This link forms the middle row of a flexible bracelet band and joins one pair of side links to the next. There are 23 in a bracelet, so 460,000 a year.

It turns on two parallel pins, 3.3 mm apart. Each is 1.1 mm in diameter. Most have ridged ends, 1.15 mm over the crests, and the link is slid on over one of these during assembly. The side links stand 7.0 mm apart; we want 0.1 to 0.2 mm of end play between them as drawn.

The next link in the same row has its nearest pin 3.3 mm beyond ours and the same room to swing, so share the space equally. The band must curl round a wrist, lie flat on skin, show a rounded outside and stay under 4 mm thick. Design for a 100 N pull along the band, in sweat and salt water.

Two pins, a fixed gap and a shared space settle most of the plan, so the work is in the section. I mill it from 316L flat bar: flat toward the skin, domed outside, 3 mm high, with no undercut. Both bores are drilled in the same holding, which keeps them parallel.

The link runs 1.25 mm past each pin, 5.8 mm in all. With the 0.5 mm round at the foot, its ends reach 1.53 mm from the pins, less than half of 3.3 mm, so neighbours pass as the band curls.

The bores are 1.2 mm. They run freely on the 1.1 mm pins and let the 1.15 mm ridges through. Away from the rounded flank edges, at least 0.47 mm of wall remains round them. Bearing pressure is low: 100 N / (1.1 × 6.85 mm) = 13 MPa.

Width is 6.85 mm, faced after turning the link over, for 0.15 mm of end play. The flank edges are tumbled to 0.15 mm so that they don't scratch.

The part in OpenSCAD (millimetres):

```openscad
// Centre link.

$fn = 96;

WIDTH = 12;
SIDE_W = 2.5;
ROW_GAP = WIDTH - 2 * SIDE_W;
END_PLAY = 0.15;
CENTRE_W = ROW_GAP - END_PLAY;
EDGE_R = 0.15; // tumbled and polished edges
LINK_SPAN = 3.3;
OVERHANG = 1.25; // pin to the end of the link
// crown and pins, above the wrist side
LINK_H = 3;
PIN_H = 1.2;
LINK_SHOULDER = 1.3;
SHOULDER_R = 1.3;
FOOT_R = 0.5;
BOTH_ENDS = [-1, 1];
BORE = 1.2;
eps = 0.01;

// Points along an arc, both ends included.
function arc(centre, r, from, to) =
    let (n = ceil($fn * (to - from) / 360))
    [for (i = [0:n])
        let (a = from + (to - from) * i / n)
        centre + r * [cos(a), sin(a)]];

// Flat toward the wrist and domed outside.
module link_section(span, shoulder) {
    x = span / 2 + OVERHANG;
    y = shoulder - PIN_H;
    top = LINK_H - PIN_H;

    // crown arc through both shoulders and the top
    rise = top - y;
    crown_r = (x * x + rise * rise) / (2 * rise);
    crown_y = top - crown_r;

    // shoulder rounds touch the crown and the ends of the link
    shoulder_x = x - SHOULDER_R;
    shoulder_dy = sqrt(pow(crown_r - SHOULDER_R, 2) - pow(shoulder_x, 2));
    shoulder_y = crown_y + shoulder_dy;
    start = atan2(shoulder_dy, shoulder_x);
    step = 360 / $fn; // the shoulder arcs already hold the crown's end points

    foot_x = x - FOOT_R;
    foot_y = FOOT_R - PIN_H;

    polygon(concat(
        arc([shoulder_x, shoulder_y], SHOULDER_R, 0, start),
        arc([0, crown_y], crown_r, start + step, 180 - start - step),
        arc([-shoulder_x, shoulder_y], SHOULDER_R, 180 - start, 180),
        arc([-foot_x, foot_y], FOOT_R, 180, 270),
        arc([foot_x, foot_y], FOOT_R, 270, 360)
    ));
}

// Convex section extruded with rounded edges on both end faces.
module rounded_extrude(height, r) {
    steps = $fn / 4;
    hull()
        for (i = [0:steps]) {
            a = 90 * i / steps;
            z = r * (1 - sin(a));
            translate([0, 0, z])
                linear_extrude(height = height - 2 * z)
                    offset(delta = -r * (1 - cos(a)))
                        children();
        }
}

span = LINK_SPAN;
shoulder = LINK_SHOULDER;
width = CENTRE_W;

difference() {
    rounded_extrude(width, EDGE_R)
        link_section(span, shoulder);
    for (end = BOTH_ENDS)
        translate([end * span / 2, 0, -eps])
            cylinder(d = BORE, h = width + 2 * eps);
}
```
